In a sensor positioner, this piece links a rail's runner block, inside a closed chamber, to the sensor head outside. Sizes count outward from the block's face, and up and along from its centre.

- Block: face 32 high, four M3 on a 25 mm square.
- Belt clamp: two M3 screws from outside, at centre height, 7.5 to each side; it stands up to 16.5 above centre.
- Way out: a slot between heights 19 and 29. A rubber lip hangs across it, 24 to 31 out, and must be lifted gently.
- Head: rests on top at height 26, held from below by two M5, 60 out and 15 to each side; its shoulder bears on the end face 25 from the middle.
- Magnet 5 × 3 at height 19.5, facing the rail's wall.
- Rubber buffers with M3 studs at both ends.
- A hand may press 200 N down, 192 out.
- 480 a year.

Block and head need two faces at a right angle, so the piece is an angle: extruded in 6061-T6, sawn to 50 mm, then machined. The length follows from the head's shoulder.

The upright plate is 7.5 mm thick. That takes the buffers' threads in its ends and lets the block's screw heads sink in, so the belt clamp can lie flat over them.

The arm is 6 mm thick, with its top at 26, so it runs through the slot with 1 mm below and 3 mm above for the folded lip. It reaches 72 mm out, 12 mm past the M5 screws. Where the lip crosses, both ends are bevelled at 45 degrees, 4.5 mm deep, and lift it as the arm arrives.

These ramps make the weakest section: 200 N × 172 mm over 266 mm³ is about 130 MPa, roughly half the alloy's yield strength. A 3 mm fillet eases the inner corner.

The model, in build123d:

```python
"""Carriage. From the runner block out through the slot, and under the sensor head; outward is -X"""

from build123d import *

PITCH = {2.5: 0.45, 3: 0.5, 4: 0.7, 5: 0.8, 6: 1.0}
CLEAR = {2.5: 2.9, 3: 3.4, 4: 4.5, 5: 5.5, 6: 6.6}
BLOCK_HOLES = 25
CARRIAGE_L = 50
CARRIAGE_T = 7.5
CARRIAGE_FOOT = -17
ARM_L, ARM_T, ARM_TOP = 72, 6, 26
ARM_HOLES = [(-60, y, ARM_TOP) for y in (-15, 15)]
RAMP_X, RAMP_L, RAMP_H = -26, 12, 4.5  # lifts the slot lip at each end of the arm
BLOCK_SPOTS = [(y, z) for y in (-BLOCK_HOLES / 2, BLOCK_HOLES / 2) for z in (-BLOCK_HOLES / 2, BLOCK_HOLES / 2)]
BLOCK_SCREW_SEAT = 4.5
BUFFER_X = -CARRIAGE_T / 2
BUFFER_THREAD = 7.5
MAGNET_D, MAGNET_H, MAGNET_Z = 5, 3, 19.5
CLAMP_HOLE_YS = (-7.5, 7.5)
HEAD_SEAT_D = 6
BEVEL_TIP = 0.5
UP = Rot(0, 0, 0)
RIGHT, LEFT = Rot(0, 90, 0), Rot(0, -90, 0)
NEAR, FAR = Rot(90, 0, 0), Rot(-90, 0, 0)
BELOW = (Align.CENTER, Align.CENTER, Align.MAX)


def on_x(x, spots, dy=0, dz=0):
    """Spots (y, z) on the face at x."""
    return [(x, y + dy, z + dz) for y, z in spots]


def core(size):
    return size - PITCH[size]


def hole(spots, face, d, depth):
    with Locations(*[Pos(*spot) * face for spot in spots]):
        Cylinder(d / 2, depth, align=BELOW, mode=Mode.SUBTRACT)


def tapped(spots, face, size, depth):
    """A blind thread, drilled three pitches deeper."""
    hole(spots, face, size, depth)
    hole(spots, face, core(size), depth + 3 * PITCH[size])


def bevel_run(face, middle, length, top, depth, rotation=0):
    """What a pointed 90 degree cutter takes along a straight run, its tip that far below the top."""
    sections = []
    for z, radius in ((top - depth + 0.1, 0.1), (top + 0.5, depth + 0.5)):
        with BuildSketch(face.offset(z)) as section:
            with Locations(middle):
                SlotCenterToCenter(length, 2 * radius, rotation=rotation)
        sections.append(section.sketch)
    loft(sections, ruled=True, mode=Mode.SUBTRACT)


def span(u0, u1, v0, v1, radius=0, mode=Mode.ADD):
    """A rectangle between its four sides."""
    with Locations(((u0 + u1) / 2, (v0 + v1) / 2)):
        if radius:
            RectangleRounded(abs(u1 - u0), abs(v1 - v0), radius, mode=mode)
        else:
            Rectangle(abs(u1 - u0), abs(v1 - v0), mode=mode)


def corners(sketch):
    """The sketch's sharp vertices."""
    found = []
    for wire in sketch.wires():
        edges = wire.order_edges()
        for first, second in zip(edges, edges[1:] + edges[:1]):
            if (first % 1).get_angle(second % 0) > 10:
                found.append(first @ 1)
    return [v for v in sketch.vertices() if any((Vector(v) - spot).length < 1e-4 for spot in found)]


def near_spots(sketch, spots):
    return [sketch.vertices().sort_by_distance((u, v, 0))[0] for u, v in spots]


def carriage_section():
    with BuildSketch() as section:
        span(-CARRIAGE_T, 0, CARRIAGE_FOOT, ARM_TOP)
        span(-ARM_L, 0, ARM_TOP - ARM_T, ARM_TOP)
        fillet(near_spots(section, [(-CARRIAGE_T, ARM_TOP - ARM_T)]), 3)
        fillet(corners(section.sketch_local), 0.5)
    return section.sketch


with BuildPart() as carriage:
    extrude(Plane.XZ * carriage_section(), amount=CARRIAGE_L / 2, both=True)
    hole(on_x(-CARRIAGE_T, BLOCK_SPOTS), LEFT, CLEAR[3], CARRIAGE_T)
    hole(on_x(-CARRIAGE_T, BLOCK_SPOTS), LEFT, HEAD_SEAT_D, CARRIAGE_T - BLOCK_SCREW_SEAT)
    hole([(0, y, 0) for y in CLAMP_HOLE_YS], RIGHT, 3, CARRIAGE_T)
    hole([(0, 0, MAGNET_Z)], RIGHT, MAGNET_D + 0.1, MAGNET_H)
    hole(ARM_HOLES, UP, CLEAR[5], ARM_T)
    for side in (-1, 1):
        bevel_run(Plane.XY, (RAMP_X, side * (CARRIAGE_L / 2 + BEVEL_TIP)), RAMP_L, ARM_TOP, RAMP_H + BEVEL_TIP)
    tapped([(BUFFER_X, -CARRIAGE_L / 2, 0)], NEAR, 3, BUFFER_THREAD)
    tapped([(BUFFER_X, CARRIAGE_L / 2, 0)], FAR, 3, BUFFER_THREAD)

result = carriage.part
```
